This part sits on a small motor's shaft and turns the first wheel of a toy robot's shoulder drive.

- Wheel: 25 straight teeth, module 0.5, 20 degrees, 3 mm wide, 6.7 mm outer radius. It moves on by one tooth for each turn of the motor.
- The wheel's axis crosses the motor's at a right angle, 8.75 mm away.
- Motor shaft: 2 mm, knurled. It ends 9 mm from the motor's face and 1.5 mm past the wheel's axis. A boss on the motor's face is 1.6 mm high.
- The arm must not turn the motor when the current is off.
- Load: up to 3 mN m from the motor. A clutch limits the shoulder to 0.3 N m, 16 to 1 beyond the wheel, so the thrust along the shaft is 0.3 / 16 / 0.00625 = 3 N, or about 4 N with losses.
- It runs greased, indoors. The assembly line has only simple hand tools.
- 200,000 a year, two to a robot.

One tooth a turn means a single-start worm, with a lead of 0.5 x pi = 1.57 mm. The 8.75 mm between axes leaves a pitch diameter of 5 mm beside the wheel's 12.5. The lead angle is then atan(1.57 / 15.7) = 5.7 degrees, so friction above 0.1 is enough to lock it. Greased acetal can fall to about 0.05, and then the thread alone doesn't lock: at the clutch's limit the wheel turns the worm with 3 N x 2.5 mm x (0.1 - 0.05) = 0.4 mN m. The motor's own drag has to hold that, so the motor must be one whose shaft takes at least 0.5 mN m to turn with the current off.

Acetal suits a small greased thread and can be moulded in this number. The thread is 5.95 mm outside and 3.8 at the root. Six turns make it 9.4 mm long, more than the 6.9 mm over which the wheel can reach it, and still 1.2 mm clear of the motor's boss.

The bore is 1.94 mm for a press fit on the knurl, with a lead-in. It is blind, so the worm is simply pressed until the shaft bottoms, which puts its middle on the wheel's axis. About 0.9 mm of wall remains under the thread. The mould parts along the axis, and a slide forms the bore. The flanks of a plain thread would be undercut by about 0.04 mm close to the parting line, so they are trimmed there, straight along the mould's opening, by 0.03 mm at the tip to 0.05 at the root, and the worm draws freely.

The trimming gives each flank, twice a turn, a short flat and then a slope of up to twice the lead. If the worm stops on that slope, the wheel can turn it with up to 3 N x 2.5 mm x (0.2 - 0.05) = 1.1 mN m, more than the 0.5 asked of the motor. It then slips back onto the flat and stops, after about 20 degrees, which is about 0.05 degrees at the shoulder.

CAD program (CadQuery, mm):

```python
"""Worm. One start, right-handed, along x."""

import math
import cadquery as cq

PRESS = 0.06  # press fits, on the diameter
LEAD_IN = 0.3  # at the mouth of a bore
MODULE = 0.5


def tan(angle):
    return math.tan(math.radians(angle))


def polar(radius, angle):
    return radius * math.cos(math.radians(angle)), radius * math.sin(math.radians(angle))


SHAFT_OUT = 9
MOTOR_SHAFT = 2
WORM_D = 5
WORM_TURNS = 6
WORM_LEAD = math.pi * MODULE
MOTOR_FRONT = 7.5


def worm_bore():
    """The worm is pressed home on the motor's knurled shaft."""
    r = (MOTOR_SHAFT - PRESS) / 2
    x0, x1 = -WORM_TURNS * WORM_LEAD / 2, SHAFT_OUT - MOTOR_FRONT
    return (
        cq.Workplane("XY")
        .polyline([(x0, 0), (x0, r + LEAD_IN), (x0 + LEAD_IN, r), (x1, r), (x1, 0)])
        .close()
        .revolve(360, (0, 0), (1, 0))
    )


lead, turns, tip = WORM_LEAD, WORM_TURNS, WORM_D / 2 + MODULE * 0.95
core, root = WORM_D / 2 - MODULE * 1.2, WORM_D / 2 - MODULE * 1.25  # the thread is rooted a little inside the core
half = lambda r: 180 * (lead / 2 - 0.07 - 2 * (r - WORM_D / 2) * tan(20)) / lead
flanks = [[polar(r, s * half(r)) for r in (root + (tip - root) * k / 4 for k in range(5))] for s in (-1, 1)]
turn = (
    cq.Workplane("XY")
    .spline(flanks[0])
    .threePointArc((tip, 0), flanks[1][-1])
    .spline(flanks[1][-2::-1], includeCurrent=True)
    .threePointArc((-root, 0), flanks[0][0])
    .close()
    .twistExtrude(lead, 360, clean=False)
)
sides = turn.faces("not %PLANE").vals()
ends = [turn.faces("<Z").val(), turn.faces(">Z").val().moved(cq.Location((0, 0, (turns - 1) * lead)))]
shell = cq.Shell.makeShell(ends + [face.moved(cq.Location((0, 0, k * lead))) for k in range(turns) for face in sides])
thread = cq.Solid.makeSolid(shell).fix()

# The mould parts in the xz plane and opens along y. Straight grooves trim off what bulges past the thread's outline in that plane, and would catch.
bottom, top = WORM_D / 2 - (lead / 2 + 0.07) / (2 * tan(20)), tip + 0.3
gap = lead * (0.5 - half(top) / 360)
grooves = cq.Workplane("XZ", origin=(0, 4, 0))
for s in (1, -1):
    for x in [(k - s / 4) * lead for k in range(-turns // 2, turns // 2 + 1)]:
        grooves = grooves.polyline([(x, s * bottom), (x - s * gap, s * top), (x + s * gap, s * top)]).close()
grooves = grooves.extrude(8)

end = cq.Plane.named("YZ", (-turns * lead / 2, 0, 0))
worm = (
    cq.Workplane(obj=thread.moved(cq.Location(end)))
    .cut(grooves)
    .union(cq.Workplane(end).circle(core).extrude(turns * lead))  # it fills the grooves' bottoms
    .cut(worm_bore())
)

result = worm
```
